- Closes a belt housing on a robot's elbow and supports the rear end of the hollow shaft that the belt turns.
- Datum: the shaft's axis at the housing's joint face. The face is a Ø195 round with an arm 124 high that reaches 192 to one side.
- Bearing 6812 (60 × 78 × 10), pressed on the shaft, stands out of the face by its full width. The reducer at the shaft's far end locates the shaft axially.
- A Ø45 cable sleeve passes through on the axis and turns ±175°.
- M5 threads: on Ø180 at 0, 60, 120, 240 and 300° from the side opposite the arm; two more 181 along the arm, 51 above and below.
- Ø5 pins on Ø180: a round one straight above, a diamond pin straight below.
- Load: 160 N peak belt pull, plus belt tension.
- Fitters take it off to change the belt. 300 a year.

This is a lid that also has to hold a bearing true. A thin sheet cover would need a separate bearing housing, so I use one 15 mm aluminium plate. Its outline is laser-cut. The bearing seat, pin holes and screw holes are then machined in one set-up, which keeps them true to each other.

The seat is 78.02 mm across and 10.5 mm deep. The outer ring can slide, and has 0.5 mm of float, so the cover doesn't fight the reducer over the shaft's place. It also comes off by hand. A Ø71 relief goes 1 mm deeper and keeps the floor off the turning inner ring. That leaves 3.5 mm of plate round a Ø46 hole, which clears the sleeve by 0.5 mm.

Two reamed 5 mm holes fit the pins; the diamond pin takes up the error in their distance. Seven 5.5 mm holes take the screws. The edge follows the housing just inside its rim, at R97 round the shaft.

CAD program (CadQuery, mm):

```python
"""J4 belt cover. J4 is the shaft's axis, along x; the brief's datum lies at (63, 0, 240). From there the plate runs toward -x, with its arm toward -y and z up."""

import math
import cadquery as cq

ELBOW_RISE = 240  # height of the shaft's axis above the origin
LEAD_IN = 0.8
SEAT_PLAY = 0.02
FLOAT = 0.5
CLEAR = {3: 3.4, 4: 4.5, 5: 5.5, 6: 6.6, 8: 9, 10: 11, 12: 13.5, 16: 17.5}


def polar(radius, angle):
    return radius * math.cos(math.radians(angle)), radius * math.sin(math.radians(angle))


BARREL_X = (63, 290)
J4_MOTOR_Y = -152
WING_Y = -192
WING_HALF = 62
WING_R = 11
BELT_COVER_TAPS = [polar(90, a) for a in (0, 60, 120, 240, 300)] + [(J4_MOTOR_Y - 29, z) for z in (-51, 51)]
BELT_COVER_DOWELS = [polar(90, a) for a in (90, 270)]
SLEEVE = (45, 41)
J4_SHAFT_D = 60
J4_BEARING = (J4_SHAFT_D, 78, 10)  # 6812
BELT_COVER = 15
BELT_COVER_X = (BARREL_X[0] - BELT_COVER, BARREL_X[0])
BELT_COVER_R = 97
J4_BEARING_SEAT = (J4_BEARING[1] + SEAT_PLAY, J4_BEARING[2] + FLOAT)  # the outer ring floats: the reducer locates the shaft
J4_BEARING_RELIEF = (71, J4_BEARING[2] + 1.5)
SLEEVE_WAY = (SLEEVE[0] + 1, BELT_COVER)


def belt_cover_side():
    """The cover's outline, a round with an arm, about the shaft's axis."""
    half = WING_HALF - 1
    end = WING_Y + 1
    lead = polar(BELT_COVER_R, 140)
    meet = lead[0] - (lead[1] - half) * math.tan(math.radians(40))
    side = (
        cq.Workplane("YZ", origin=(BELT_COVER_X[0], 0, ELBOW_RISE))
        .moveTo(meet, half)
        .lineTo(end + WING_R, half)
        .tangentArcPoint((-WING_R, -WING_R))
        .lineTo(end, -half + WING_R)
        .tangentArcPoint((WING_R, -WING_R))
        .lineTo(meet, -half)
        .lineTo(*polar(BELT_COVER_R, -140))
    )
    for a in (-105, -35, 35, 105):
        side = side.threePointArc(polar(BELT_COVER_R, a), polar(BELT_COVER_R, a + 35))
    return side.close()


seat_d, seat_depth = J4_BEARING_SEAT
relief_d, relief_depth = J4_BEARING_RELIEF
sleeve_d, sleeve_depth = SLEEVE_WAY

bores = (
    cq.Workplane("XY", origin=(BELT_COVER_X[1], 0, ELBOW_RISE))
    .polyline([
        (0, 0),
        (0, seat_d / 2 + LEAD_IN),
        (-LEAD_IN, seat_d / 2),
        (-seat_depth, seat_d / 2),
        (-seat_depth, relief_d / 2),
        (-relief_depth, relief_d / 2),
        (-relief_depth, sleeve_d / 2),
        (-sleeve_depth, sleeve_d / 2),
        (-sleeve_depth, 0),
    ])
    .close()
    .revolve(360, (0, 0, 0), (1, 0, 0))
)

result = (
    belt_cover_side()
    .extrude(BELT_COVER)
    .cut(bores)
    .pushPoints(BELT_COVER_TAPS)
    .circle(CLEAR[5] / 2)
    .cutThruAll()
    .pushPoints(BELT_COVER_DOWELS)
    .circle(5 / 2)
    .cutThruAll()
)
```
